A central pinion drives three of these gears, and each turns a crank in a robot joint reducer.

- Pinion: 18 teeth, module 1.25, 20°, profile shift +0.3, at 47.5 mm centre distance. The ratio must be 57 : 18.
- Crank: 14-tooth involute spline, module 1.25, 19.75 mm over the teeth, root 16.9 mm. One tooth points the same way as the crank's front eccentric and the index hole in its rear end.
- Circlips, 1.2 mm thick, hold the hub on both sides, with their inner faces 6 mm apart.
- The gear turns in a pocket 80 mm wide. The pocket's floor is 1 mm behind the hub's rear face. Round the crank it is open, with a bore of 42 mm that gives the rear circlip room.
- Tooth force: 320 N rated, 1.23 kN in an emergency stop.
- Crank speed: 600 rpm rated, 2,000 rpm at most.
- A fitter must be able to set all three cranks in phase by eye, with the circlips on.
- The play of this mesh reaches the output divided by 40.
- Quantity: 15,000 a year.

The ratio gives 57 teeth. Unshifted wheels would stand 46.875 mm apart; a shift of 0.2 here, with the pinion's 0.3, brings them to 47.5 mm. The tips then measure 74.25 mm and clear the pocket by 2.9 mm.

A width of 7 mm is enough: 1.23 kN on module 1.25 gives about 395 MPa at the root, well within case-hardened 16MnCr5. The hub is recessed by 1 mm at the front, which makes up the 6 mm between the circlips.

The forged blank is turned, its spline broached and its teeth hobbed in step with the spline. Since play here counts only a fortieth at the output, the teeth are not ground. They are cut 0.045 mm thin to leave room for growth in hardening.

A timing line at radius 16 lies outside the circlip, and a dot at radius 13 between its lugs. Both line up with a spline groove and a tooth gap. Each gear goes on with its line on the side of its crank's index hole, so three lines that point the same way show three cranks in phase.

The part in build123d (millimetres):

```python
"""Spur gear. Its face lies on z = 0. The timing marks, a spline groove and a tooth gap point along +x."""

import math
from build123d import *

MODULE = 1.25
PRESSURE_ANGLE = 20
GEAR_TEETH, GEAR_SHIFT = 57, 0.2
BACKLASH = 0.045  # off each wheel's teeth, with room for their growth in the quench, as they are not ground
GEAR_W = 7
GEAR_RECESS_D, GEAR_RECESS = 40, 1
TIMING_R, TIMING_L, TIMING_W, TIMING_DEPTH = 16, 3, 1, 0.2
TIMING_DOT_R = 13  # between the circlip's lugs
SPLINE_TEETH, SPLINE_SHIFT = 14, 1
SPLINE_MINOR_D = 17.5
SPLINE_MAJOR_D = 20
FROM_TOP = (Align.CENTER, Align.CENTER, Align.MAX)


def polar(radius, angle):
    return radius * math.cos(math.radians(angle)), radius * math.sin(math.radians(angle))


def tip_diameter(teeth, shift):
    return MODULE * (teeth + 2 + 2 * shift)


def root_diameter(teeth, shift):
    return MODULE * (teeth - 2.5 + 2 * shift)


def half_tooth(teeth, shift, radius, play=0):
    """Half the angle that an involute tooth takes up at this radius, in degrees."""
    pressure = math.radians(PRESSURE_ANGLE)
    roll = math.acos(min(1, MODULE * teeth / 2 * math.cos(pressure) / radius))
    on_pitch = (math.pi / 2 + 2 * shift * math.tan(pressure) - play / MODULE) / teeth
    return math.degrees(on_pitch + math.tan(pressure) - pressure - math.tan(roll) + roll)


def toothed_outline(teeth, shift, root_d, tip_d, play, rounding=0.0, phase=0.0):
    """Involute teeth, the first of them on +x turned by phase. The flanks begin rounding above the root."""
    foot, tip = root_d / 2 + rounding, tip_d / 2
    flank = [(r, half_tooth(teeth, shift, r, play)) for r in (foot, (foot + tip) / 2, tip)]
    pitch = 360 / teeth
    with BuildSketch() as outline:
        with BuildLine():
            for middle in (phase + k * pitch for k in range(teeth)):
                rising = [polar(r, middle - half) for r, half in flank]
                falling = [polar(r, middle + half) for r, half in flank]
                ThreePointArc(*rising)
                ThreePointArc(rising[-1], polar(tip, middle), falling[-1])
                ThreePointArc(*falling)
                ThreePointArc(falling[0], polar(root_d / 2, middle + pitch / 2), polar(foot, middle + pitch - flank[0][1]))
        make_face()
    return outline.sketch


GEAR_D = tip_diameter(GEAR_TEETH, GEAR_SHIFT)

teeth = toothed_outline(GEAR_TEETH, GEAR_SHIFT, root_diameter(GEAR_TEETH, GEAR_SHIFT), GEAR_D, BACKLASH, rounding=0.3, phase=180 / GEAR_TEETH)
spline = toothed_outline(SPLINE_TEETH, SPLINE_SHIFT, SPLINE_MINOR_D, SPLINE_MAJOR_D, 0)
with BuildPart() as gear:
    extrude(teeth, GEAR_W, dir=(0, 0, -1))
    Cylinder(GEAR_RECESS_D / 2, GEAR_RECESS, align=FROM_TOP, mode=Mode.SUBTRACT)
    extrude(spline, GEAR_W, dir=(0, 0, -1), mode=Mode.SUBTRACT)
    with BuildSketch(Plane.XY.offset(-GEAR_RECESS)):
        with Locations((TIMING_R, 0)):
            SlotOverall(TIMING_L, TIMING_W)
        with Locations((TIMING_DOT_R, 0)):
            Circle(TIMING_W / 2)
    extrude(amount=-TIMING_DEPTH, mode=Mode.SUBTRACT)

result = gear.part
```
